- Base of a robot's turning sensor head; one a year, indoors.
- Datum: the turning axis; x points to the scanner.
- Hub below: 16 mm spigot, 30 mm flange, three M3 threads at 11.5 mm radius, from 0 degrees.
- Circuit board below: three M3 studs at 22 mm radius, at 60, 180 and 300 degrees.
- Eight sensor pods hang below, 15 mm across, at 61 mm radius, every 45 degrees from 22.5. Each has an M3 thread on its centre and a 2 mm pin 5 mm inward, and must point straight out.
- Scanner on top: two optics with M8 stubs at (45, ±10). Its beams lie between y = −12 and 15 mm and slant down past this part from x = 58 mm outward.
- Leads cross to the board's sockets at 45 and 180 degrees, near 51 mm radius.
- Load: 30 N downward at 61 mm radius.

One flat disc can hold everything, so it is laser-cut from 3 mm light brown acrylic, with every hole made in the same cut. At 140 mm across it covers the pods' outer edges at 68.5 mm radius.

Each pod gets a 3.2 mm screw hole and a 2.2 mm hole for its pin, which aims it. A notch 30 mm wide starts at x = 56 mm and lets the scanner's beams down to the floor. It passes between two pods.

The centre hole is 16.2 mm and fits the hub's spigot. Slots of 13 × 6 mm pass the leads at 45 and 180 degrees, and a pair of small holes takes a tie for the lead from the body. One further 2.4 mm hole stays free.

The push bends the plate at the flange's edge: 30 × (61 − 15) = 1,380 N·mm. If only a strip as wide as the flange carried it, that would be 31 MPa, under half of acrylic's strength.

The part in FreeCAD (millimetres):

```python
"""Head plate."""

import math
import FreeCAD as App
import Part
from FreeCAD import Vector

LEAD_TIE_HOLE = 2.2
HEAD_D = 140
HEAD_T = 3
HUB_SPIGOT = (16, 2.5)
HUB_SCREW_R = 11.5
PODS = 8
POD_R = 61
POD_PIN_X = -5
SPARE_HOLE_D, SPARE_HOLE_R, SPARE_HOLE_ANGLE = 2.4, 56, 215
HEAD_POST_R = 22
HEAD_POSTS = (60, 180, 300)
POD_ANGLES = [(k + 0.5) * 360 / PODS for k in range(PODS)]
HEAD_PORTS = {"optics": (0, 5), "stepper": (45, 5), "link": (180, 6)}  # angle, poles; the link brings the supply, so its plug fits no other socket
HEAD_SLOT_R = 51.5
HEAD_SLOT = (13, 6)
HEAD_TIE_X, HEAD_TIE_SPAN = -37, 5.6
SCAN_X = 45
OPTIC_Y = 10
BEAM_NOTCH_X = 56
BEAM_NOTCH_W = 30
CLEAR = {2: 2.4, 2.5: 2.9, 3: 3.4, 6: 6.2, 8: 8.4}
PIN_HOLE = 2.2


def polar(r, angle):
    return r * math.cos(math.radians(angle)), r * math.sin(math.radians(angle))


def hole(d, x, y):
    return Part.makeCylinder(d / 2, HEAD_T, Vector(x, y, 0))


def slot(angle):
    r = HEAD_SLOT[1] / 2
    h = HEAD_SLOT[0] / 2 - r
    a = Vector(HEAD_SLOT_R + r, -h, 0)
    b = Vector(HEAD_SLOT_R + r, h, 0)
    c = Vector(HEAD_SLOT_R - r, h, 0)
    d = Vector(HEAD_SLOT_R - r, -h, 0)
    wire = Part.Wire([
        Part.LineSegment(a, b).toShape(),
        Part.Arc(b, Vector(HEAD_SLOT_R, h + r, 0), c).toShape(),
        Part.LineSegment(c, d).toShape(),
        Part.Arc(d, Vector(HEAD_SLOT_R, -h - r, 0), a).toShape(),
    ])
    solid = Part.Face(wire).extrude(Vector(0, 0, HEAD_T))
    return solid.rotated(Vector(0, 0, 0), Vector(0, 0, 1), angle)


HUB_SCREWS = [polar(HUB_SCREW_R, a) for a in (0, 120, 240)]

plate = Part.makeCylinder(HEAD_D / 2, HEAD_T)

cuts = [hole(HUB_SPIGOT[0] + 0.2, 0, 0)]
for x, y in HUB_SCREWS + [polar(HEAD_POST_R, a) for a in HEAD_POSTS]:
    cuts.append(hole(CLEAR[3], x, y))
for angle in POD_ANGLES:
    cuts.append(hole(3.2, *polar(POD_R, angle)))
    cuts.append(hole(PIN_HOLE, *polar(POD_R + POD_PIN_X, angle)))  # a dowel aims each pod
cuts.append(hole(SPARE_HOLE_D, *polar(SPARE_HOLE_R, SPARE_HOLE_ANGLE)))

notch = Part.makeBox(HEAD_D - 2 * BEAM_NOTCH_X, BEAM_NOTCH_W, HEAD_T, Vector(BEAM_NOTCH_X, -BEAM_NOTCH_W / 2, 0))
notch = notch.makeFillet(2, [e for e in notch.Edges if e.BoundBox.ZLength > HEAD_T / 2])
cuts.append(notch)  # lets the beam down to the floor

for y in (-OPTIC_Y, OPTIC_Y):
    cuts.append(hole(CLEAR[8], SCAN_X, y))
for port in ("stepper", "link"):
    cuts.append(slot(HEAD_PORTS[port][0]))
for y in (-HEAD_TIE_SPAN / 2, HEAD_TIE_SPAN / 2):
    cuts.append(hole(LEAD_TIE_HOLE, HEAD_TIE_X, y))

result = plate.cut(cuts)
Part.show(result)
```
